An air pressure regulator is set by a screw that loads a spring against a diaphragm. This part houses the spring and takes its reaction. Heights are from its joint with the valve body.

- The body offers a 40 mm recess, 2.1 mm deep, round a 34 mm chamber, and four M5 holes on a 47 mm circle. The diaphragm's rim lies in the recess and must be clamped to 0.9 mm.
- The diaphragm's 26.4 mm plate must be stopped when its rim has risen to 4.3 mm.
- The spring is 22 mm across, under a 23.2 mm rest. When slack, the rest's top is at 49.2 mm; assembly mustn't compress it.
- An M10 x 1 setting spindle on the axis pushes up with 735 N. Its locknut jams at 63.5 mm.
- Customers' brackets fit an M22 x 1.5 neck, bracket and nut stacking to 8 mm.
- Air released through a 1.5 mm hole in the diaphragm must escape.
- Indoors, -10 to 60 °C. 20,000 a year.

The spring pushes up on the spindle with 735 N, so the bonnet is a closed cage in tension between its screws and its neck. I die-cast it in zinc, which gives the tapered cage and flange in one piece, and machine the joint, pilot and threads.

The cage wall thins from 4 to about 2.8 mm toward the roof. There the stress is only 735 / 236 mm² = 3.1 MPa. The roof is at 49.5 mm, 0.3 mm above the slack rest, so the screws go in without fighting the spring.

The pilot is 1.2 mm high, which leaves 0.9 mm for the diaphragm's rim in the 2.1 mm recess. Its inner edge is rounded by 0.8 mm where the diaphragm bends. A shoulder at 4.3 mm stops the plate.

The neck is 11 mm high for the 8 mm bracket stack, and with the roof it gives the spindle 14 mm of thread. The 2.5 mm vent has nearly three times the area of the relief hole.

The part in FreeCAD (millimetres):

```python
"""Bonnet."""

import math

import FreeCAD as App
import Part
from FreeCAD import Vector

AXIS_Z = 146
STOCK = 0.5
BORE_STOCK = 0.3
BODY_R = 28
BODY_TOP = 17
RELIEF_W, RELIEF_DEPTH, LEAD_IN = 2.5, 1.1, 0.3  # the neck's thread relief, and the chamfer that leads the pilot into the recess
CHAMBER_R = 17
RECESS_H = 2.1
SCREW_CIRCLE = 47
SCREWS = 4
FLANGE_H, CONE_R, CONE_TOP_R, CONE_H, BONNET_H = 5, 16.6, 14.6, 52.5, 63.5
NECK_D = 22
CAGE_R, ROOF_R, ROOF_H, VENT_D, VENT_H = 12.6, 11.9, 49.5, 2.5, 14
PILOT_D, PILOT_EDGE = 39.9, 0.8  # centres the bonnet and clamps the diaphragm's rim
SPINDLE_D = 10
SPINDLE_PITCH = 1
STROKE = 3
LIFT = 1
CLAMPED_T = 0.9
DISH = 2
PLATE_D = 26.4
PLATE_H = 3.5
JOINT_Z = AXIS_Z + BODY_TOP
PILOT_H = RECESS_H - CLAMPED_T
PLATE_Z = JOINT_Z - PILOT_H - DISH
SCREW_ANGLES = [math.radians(45 + i * 360 / SCREWS) for i in range(SCREWS)]
SCREW_PLACES = [Vector(math.cos(a), math.sin(a), 0) * (SCREW_CIRCLE / 2) for a in SCREW_ANGLES]


def section(*corners):
    """Half section in the XZ plane, from corners (r, z) or (r, z, fillet radius)."""
    points = [Vector(corner[0], 0, corner[1]) for corner in corners]
    turns = []
    for i, corner in enumerate(corners):
        point = points[i]
        if len(corner) == 2:
            turns.append([point])
            continue
        radius = corner[2]
        back = (points[i - 1] - point).normalize()
        ahead = (points[(i + 1) % len(points)] - point).normalize()
        half = back.getAngle(ahead) / 2
        inward = (back + ahead).normalize()
        reach = radius / math.tan(half)
        turns.append([
            point + back * reach,
            point + inward * (radius / math.sin(half) - radius),
            point + ahead * reach,
        ])
    edges = []
    for last, turn in zip(turns[-1:] + turns[:-1], turns):
        edges.append(Part.LineSegment(last[-1], turn[0]).toShape())
        if len(turn) == 3:
            edges.append(Part.Arc(*turn).toShape())
    return Part.Face(Part.Wire(edges))


def revolve(face):
    return face.revolve(Vector(0, 0, 0), Vector(0, 0, 1), 360)


def bonnet_casting():
    top, bottom, stop = BONNET_H + STOCK, -PILOT_H - STOCK, PLATE_Z + PLATE_H + STROKE + LIFT - JOINT_Z
    neck, hole = NECK_D / 2 + BORE_STOCK, (SPINDLE_D - SPINDLE_PITCH) / 2 - BORE_STOCK
    casting = revolve(section(
        (CHAMBER_R, bottom), (PILOT_D / 2 + BORE_STOCK, bottom), (PILOT_D / 2 + BORE_STOCK + 0.1, -STOCK),
        (BODY_R, -STOCK), (BODY_R - 0.15, FLANGE_H, 0.8), (CONE_R, FLANGE_H, 1.2),
        (CONE_TOP_R, CONE_H, 1), (neck + 0.2, CONE_H, 0.4), (neck, top), (hole - 0.4, top), (hole, ROOF_H),
        (ROOF_R, ROOF_H, 0.4), (CAGE_R, stop), (PLATE_D / 2 + 1, stop, 0.5), (CHAMBER_R - 0.15, 1.8, 1),
    ))
    for place in SCREW_PLACES:
        casting = casting.cut(Part.makeCone(2.95, 2.7, FLANGE_H + STOCK, place + Vector(0, 0, -STOCK)))
    return casting


neck, root = NECK_D / 2, NECK_D / 2 - RELIEF_DEPTH
bonnet = bonnet_casting()
bonnet = bonnet.cut(revolve(section(
    (0, -PILOT_H - 1), (BODY_R + 1, -PILOT_H - 1), (BODY_R + 1, 0), (PILOT_D / 2, 0), (PILOT_D / 2, LEAD_IN - PILOT_H),
    (PILOT_D / 2 - LEAD_IN, -PILOT_H), (CHAMBER_R, -PILOT_H, PILOT_EDGE), (CHAMBER_R, 0), (0, 0),
)))
# The neck's thread ends in a relief
bonnet = bonnet.cut(revolve(section(
    (0, BONNET_H), (neck - 1, BONNET_H), (neck, BONNET_H - 1), (neck, CONE_H + RELIEF_W),
    (root, CONE_H + RELIEF_W), (root, CONE_H), (neck + 1, CONE_H), (neck + 1, BONNET_H + 1), (0, BONNET_H + 1),
)))
bonnet = bonnet.cut(Part.makeCylinder(SPINDLE_D / 2, BONNET_H + 1))
bonnet = bonnet.cut(Part.makeCylinder(VENT_D / 2, BODY_R, Vector(0, 0, VENT_H), Vector(0, 1, 0)))

result = bonnet.removeSplitter()
Part.show(result)
```
